- The front of a flooded nose on an underwater vehicle; a forward-looking sonar listens through it.
- Datum: hull axis, x aft from a plane 386 mm ahead of the pressure bulkhead, z up.
- Meets the nose shell, 5.5 mm thick, and up to about 6.5 mm near the bow. Seen from the side, the shell's edge runs from (−10, 23) through (55, 25), (160, 45), (160, 38), (125, 27), (92, 12), (74, −20) and (67, −60), then straight towards (−10, −84) as far as the keel.
- Shell outside, as half width, keel and crown: 87, −70, 38 at x = 28; 100.5, −92, 64 at x = 75; 102.5, −101.5, 90 at x = 140.
- Sonar: curved face of radius 70 about x = 100, 122 wide, z from −50 to 12.
- Salt water on both sides, 300 m; 3.4 kPa from ahead at 5 knots.
- 20 a year.

Water stands on both sides, so depth puts no load on the wall; only 3.4 kPa of flow does. What matters is a smooth bow, one even layer in front of the sonar, and an edge that fits the shell.

At 20 a year a double-curved piece like this is printed in nylon powder, in PA12, and painted. The wall is as thick as the shell's, so both faces run flush and the bonded edge has the full thickness. It is 5.5 mm at the tip and along the wings, but about 6.5 mm round the bow between x = 10 and 30, so the layer in front of the sonar is uneven by about 1 mm. The bow closes in a blunt wedge at x = 0, which leaves about 24 mm of water between its inside and the middle of the sonar's face.

The sonar's curved face ends at x = 66. The shell's edge lies behind that over the whole height of the face, so no joint crosses the beam straight ahead. Two wings run back to x = 160 along the shell's edge. The loss of sound through the wall and its paint has to be measured, both at the tip and where the wall is thickest. If the difference shows in the sonar's picture, the inside must be redrawn 5.5 mm from the outside, measured square to the skin, and the shell's inside with it, so that the bonded edges still match.

The part in build123d (millimetres):

```python
"""Sonar window."""

import functools
import math
from build123d import *

HULL_D = 205
HULL_R = HULL_D / 2
JOINTS = (400, 990, 1570, 2330)
LOCK_W = 27
NOSE_END, NOSE_WALL = JOINTS[0] - LOCK_W / 2 - 0.4, 5.5
NOSE_ROWS = [  # station, half width, keel, widest line, crown, fullness
    (0, 24, -18, -7, 3, 2.2), (2, 42, -31, -7, 11, 2.2), (6, 58, -44, -7, 19, 2.3), (14, 74, -57, -6, 28, 2.3), (28, 87, -70, -6, 38, 2.4),
    (48, 96, -82, -5, 50, 2.4), (75, 100.5, -92, -4, 64, 2.3), (105, 102, -98, -3, 78, 2.2), (140, HULL_R, -101.5, -2, 90, 2.1),
    (180, HULL_R, -HULL_R, -1, 98.5, 2), (220, HULL_R, -HULL_R, 0, 102, 2), (250, HULL_R, -HULL_R, 0, HULL_R, 2), (NOSE_END, HULL_R, -HULL_R, 0, HULL_R, 2)]
ROOM_R = HULL_R - NOSE_WALL
NOSE_ROOM = [  # the flooded room
    (5.5, 22, -17, -7, 1, 2.2), (7.5, 40, -29, -7, 8, 2.2), (11.5, 55, -41, -7, 15, 2.3), (19, 70, -53, -6, 24, 2.3), (32, 82, -65, -6, 33, 2.4),
    (50, 90.5, -77, -5, 44, 2.4), (76, 95, -86.5, -4, 58, 2.3), (106, 96.5, -92.5, -3, 72, 2.2), (140, ROOM_R, -96, -2, 84, 2.1),
    (180, ROOM_R, -ROOM_R, -1, 93, 2), (220, ROOM_R, -ROOM_R, 0, 96.5, 2), (250, ROOM_R, -ROOM_R, 0, ROOM_R, 2), (NOSE_END + 2, ROOM_R, -ROOM_R, 0, ROOM_R, 2)]
VISOR_LIP = [(-10, 23), (55, 25), (160, 45)]  # the sonar window from the side: its upper edge, out to the wing tip
VISOR_CHEEK = [(160, 38), (125, 27), (92, 12), (74, -20), (67, -60)]
VISOR_CHIN = (-10, -84)


def polar(r, angle):
    return r * math.cos(math.radians(angle)), r * math.sin(math.radians(angle))


def even(rows, count=30):
    """Rows at even steps, on curves that pass through the given ones and never overshoot them."""
    steps = [math.hypot(b[0] - a[0], max(abs(v - u) for u, v in zip(a[1:5], b[1:5]))) for a, b in zip(rows, rows[1:])]
    rates = [[(v - u) / step for u, v in zip(a, b)] for a, b, step in zip(rows, rows[1:], steps)]
    slopes = [rates[0], *([2 * p * q / (p + q) if p * q > 0 else 0 for p, q in zip(a, b)] for a, b in zip(rates, rates[1:])), rates[-1]]
    out = []
    for i in range(count):
        run, k = i * sum(steps) / (count - 1), 0
        while k < len(steps) - 1 and run > steps[k]:
            run, k = run - steps[k], k + 1
        t, h = run / steps[k], steps[k]
        out.append([(1 + 2 * t) * (1 - t) ** 2 * a + t * (1 - t) ** 2 * h * p + t * t * (3 - 2 * t) * b + t * t * (t - 1) * h * q for a, b, p, q in zip(rows[k], rows[k + 1], slopes[k], slopes[k + 1])])
    return out


def nose_body(rows):
    """A smooth body through rounded sections."""
    wires = []
    for x, half, keel, mid, crown, fullness in even(rows):
        points = []
        for k in range(32):
            c, s = polar(1, k * 360 / 32 - 90)
            reach = (abs(c) ** fullness + abs(s) ** fullness) ** (-1 / fullness)
            points.append(Vector(x, half * c * reach, mid + (crown - mid if s > 0 else mid - keel) * s * reach))
        wires.append(Wire([Edge.make_spline(points, periodic=True, parameters=list(range(33)))]))
    return Solid.make_loft(wires)


@functools.cache
def nose_skin():
    return nose_body(NOSE_ROWS) - nose_body(NOSE_ROOM)


def visor_outline():
    with BuildSketch() as sketch:
        with BuildLine():
            Polyline(VISOR_CHEEK[-1], VISOR_CHIN, *VISOR_LIP, VISOR_CHEEK[0])
            Spline(*VISOR_CHEEK)
        make_face()
    return sketch.sketch


@functools.cache
def visor():
    with BuildPart(mode=Mode.PRIVATE) as prism:
        extrude(Plane.XZ * visor_outline(), HULL_D, both=True)
    return prism.part


with BuildPart() as piece:
    add(nose_skin())
    add(visor(), mode=Mode.INTERSECT)

result = piece.part
```
